Each gear motor of a toy truck has two planetary stages with three of these gears in each; a truck has two such motors. The datum is the face of the carrier's disc.

- Sun: 10 teeth. Ring: 38 teeth, fixed. Module 0.5, 20 degrees, both PA6.
- The gear turns on a plain PA6 peg, 2.0 mm across and 2.9 mm high, 6 mm from the stage's axis.
- The next part's face is 3.2 mm from the datum and keeps the gear on its peg.
- Worst load: 0.13 N m at the slow carrier, when a child twists a wheel; that is 30 % above the slip of the steering's clutch.
- Fastest running: about 7,400 rpm on the peg, with little load.
- One gear for both stages. No service, and damp rooms are possible.
- 600,000 a year.

Between a 10-tooth sun and a 38-tooth ring only (38 − 10) / 2 = 14 teeth fit.

Sun, ring and peg are all PA6, so acetal is the natural partner: it slides well on nylon and hardly swells in damp air. The teeth are 0.075 mm thinner than nominal at the pitch circle, to leave room for the nylon's swelling and for moulding scatter. The bore is 2.2 mm, 0.2 mm free on the peg.

The width is 2.9 mm of the 3.2 mm available. At 0.13 N m each peg carries 0.13 / (3 × 0.006) = 7.2 N, and each of the two meshes half of it. With the load at a tooth's tip, 3.2 N of that acts across the tooth, 1.0 mm above a root 0.67 mm thick: 6 × 3.2 × 1.0 / (2.9 × 0.67²) = 15 MPa. The roots are drawn with sharp corners, though, which raise the stress there by about half. With equal sharing that is 15 × 1.5 = 23 MPa, well below acetal's yield of 60 MPa or more; but if one gear carried everything, it would be 45 × 1.5 = 68 MPa, and a tooth could crack. The roots must therefore get a radius of 0.1 mm, which raises the stress by only some 30 %: 45 × 1.3 = 59 MPa at the very worst, just below yield. The radius fits under the sun's tips, which stay 6 − 2.9 − 2.975 = 0.125 mm clear of the roots.

A gate leaves a stub, and here a stub would scrape the next part. The pin gate therefore sits in a well 0.5 mm deep and 4.8 mm across, inside the roots of the teeth.

CAD program (CadQuery, mm):

```python
"""Planet. z = 0 is its lower face, 0.1 mm above the face of the carrier's disc; the gate's well looks to the next part."""

import math
import cadquery as cq

GATE_WELL = 0.5  # the room for a gate's vestige, where another piece lies or runs close by
STAGE_MODULE = 0.5
PLANET_TEETH = 14
PLANET_W = 2.9
PEG = 2
STAGE_BACKLASH = 0.3  # in modules


def turned(*outline):
    """A solid of revolution about Z from (radius, z) corners."""
    return cq.Workplane("XZ").polyline(outline).close().revolve(360, (0, 0), (0, 1))


def gate_well(d, face):
    """The recess for a pin gate in the upper face at that z."""
    floor = face - GATE_WELL
    return turned((0, floor), (d / 2 - 0.1, floor), (d / 2, face), (0, face))


PRESSURE = math.radians(20)


def flank(teeth, module, low, high, backlash=0.15):
    """(radius, half the tooth's angle) along an involute, from low to high modules off the pitch circle."""
    pitch = teeth * module / 2
    involute = lambda a: math.tan(a) - a
    half = lambda r: (math.pi - backlash) / (2 * teeth) + involute(PRESSURE) - involute(math.acos(min(1, pitch * math.cos(PRESSURE) / r)))
    return [(r, half(r)) for r in (pitch + module * (low + (high - low) * k / 5) for k in range(6))]


def toothed(teeth, side):
    """The outline of a ring of teeth with that flank."""
    point = lambda r, a: (r * math.cos(a), r * math.sin(a))
    (root, wide), (tip, narrow), step = side[0], side[-1], 2 * math.pi / teeth
    outline = cq.Workplane("XY").moveTo(*point(root, -wide))
    for a in (step * k for k in range(teeth)):
        outline = (
            outline
            .spline([point(r, a - half) for r, half in side[1:]], includeCurrent=True)
            .threePointArc(point(tip, a), point(tip, a + narrow))
            .spline([point(r, a + half) for r, half in side[-2::-1]], includeCurrent=True)
            .threePointArc(point(root, a + step / 2), point(root, a + step - wide))
        )
    return outline.close()


planet = (
    toothed(PLANET_TEETH, flank(PLANET_TEETH, STAGE_MODULE, -1.2, 0.95, STAGE_BACKLASH))
    .extrude(PLANET_W)
    .faces(">Z")
    .workplane(origin=(0, 0, 0))
    .hole(PEG + 0.2)
    .cut(gate_well(4.8, PLANET_W))
)

result = planet
```
